- One sheet of one stator tooth in a servo motor. Twelve equal teeth, 30 degrees apart, close into a ring 65.8 mm long.
- Magnetic field: 267 Hz. Peak torque of 35 N m puts 106 N sideways on each tooth.
- Radii are from the motor's axis. Rotor: 54 diameter, with 0.5 of running gap.
- Housing: bore 94.94 to 95.00, to be at least 0.10 tight on the ring. Its pin, 2.5 wide, stands in to radius 46.9 on a tooth's centreline.
- Coil, wound before the ring is closed: up to 11 turns side by side at a pitch of 1.0, half a pitch offset between the two sides, over 0.2 of insulation.
- Plastic pegs press in on the centreline: 1.25 at radius 28.8, and 1.65 at 42.6 and 45.4.
- The sheets must hold together while the tooth is wound.
- 27 million a year.

At 267 Hz thin sheet keeps eddy losses down, so I take M270-35A at 0.35 mm; 188 sheets make the 65.8 mm stack. At this number a progressive die is the only sensible tool.

The tooth is 8 mm wide, with a 10 mm shoe at the 55 mm bore. Between shoe and yoke there is 11.9 mm, and the coil, with insulation at both ends, needs 11 + 0.5 + 2 x 0.2 = 11.9. That just fits, and the shoe slopes away from the last turn, which leaves nearly 0.3 there. The outside is 95.1, which gives the housing its 0.10 mm of grip at the widest bore.

One side of the yoke has a tongue 1.1 mm high and the other a matching groove, so the teeth locate each other as the ring closes. Two half-sheared buttons, 2.4 across, press into the next sheet and hold the stack without welds that would short the sheets. A groove in the back, 2.7 wide and 0.8 deep, serves the winder's grip and then takes the housing's pin. The peg holes are 0.05 smaller than their pegs.

CAD program (build123d, mm):

```python
"""Stator lamination."""

import math
from build123d import *

STATOR_D = 95
STATOR_FIT = 0.1
TEETH = 12
BORE_D = 55
SHEET = 0.35
TOOTH_W, YOKE_X, SHOE_X, SHOE_ANGLE, SHOE_W, SLOT_R = 8, 41.5, 29.6, 55, 10, 0.3
TONGUE_R, TONGUE_W, TONGUE_H = 45.2, 2.8, 1.1
GRIP_W, GRIP_DEPTH = 2.7, 0.8  # groove by which the winder holds a tooth, and the housing's pin clocks it
RING_PEG = (45.4, 1.6)
CAP_PEGS = ((42.6, 1.6), (28.8, 1.2))
LOCK_X, LOCK_D, LOCK_H, LOCK_FIT = (32.5, 38), 2.4, SHEET / 2, 0.02
TOOTH_PITCH = 360 / TEETH
UP = (Align.CENTER, Align.CENTER, Align.MIN)


def tan(degrees):
    return math.tan(math.radians(degrees))


def shoe_flank(width, tip):
    """From inside the bore, round the shoe's corner, to the tooth."""
    return [(BORE_D / 2 - 1, tip / 2), (SHOE_X - (width - TOOTH_W) / 2 / tan(SHOE_ANGLE), width / 2), (SHOE_X, TOOTH_W / 2)]


def tooth_outline():
    half, outer = TOOTH_PITCH / 2, (STATOR_D + STATOR_FIT) / 2
    joint = [(YOKE_X / math.cos(math.radians(half)), 0), (TONGUE_R - TONGUE_W / 2, 0), (TONGUE_R, TONGUE_H), (TONGUE_R + TONGUE_W / 2, 0), (outer, 0), (outer + 5, 0)]
    tongue, groove = ([tuple(Vector(p).rotate(Axis.Z, a))[:2] for p in joint] for a in (half, -half))
    flank = [*shoe_flank(SHOE_W, SHOE_W), (YOKE_X, TOOTH_W / 2)]
    with BuildSketch() as tooth:
        Polygon(*[(x, -y) for x, y in flank], *groove, *reversed(tongue), *reversed(flank), align=None)
        fillet([v for v in tooth.vertices() if abs(abs(v.Y) - TOOTH_W / 2) < 0.01], SLOT_R)
        Circle(outer, mode=Mode.INTERSECT)
        Circle(BORE_D / 2, mode=Mode.SUBTRACT)
        with Locations((outer, 0)):
            Rectangle(2 * GRIP_DEPTH, GRIP_W, mode=Mode.SUBTRACT)
    return tooth.sketch


with BuildPart() as part:
    extrude(tooth_outline(), SHEET)
    for x, d in (RING_PEG, *CAP_PEGS):
        with Locations((x, 0)):
            Cylinder(d / 2, SHEET, align=UP, mode=Mode.SUBTRACT)
    # half-sheared interlocks: each peg is pressed into the pit of the next lamination
    with Locations(*[(x, 0) for x in LOCK_X]):
        Cylinder(LOCK_D / 2, LOCK_H, align=UP, mode=Mode.SUBTRACT)
        with Locations((0, 0, SHEET)):
            Cylinder((LOCK_D + LOCK_FIT) / 2, LOCK_H, align=UP)

result = part.part
```
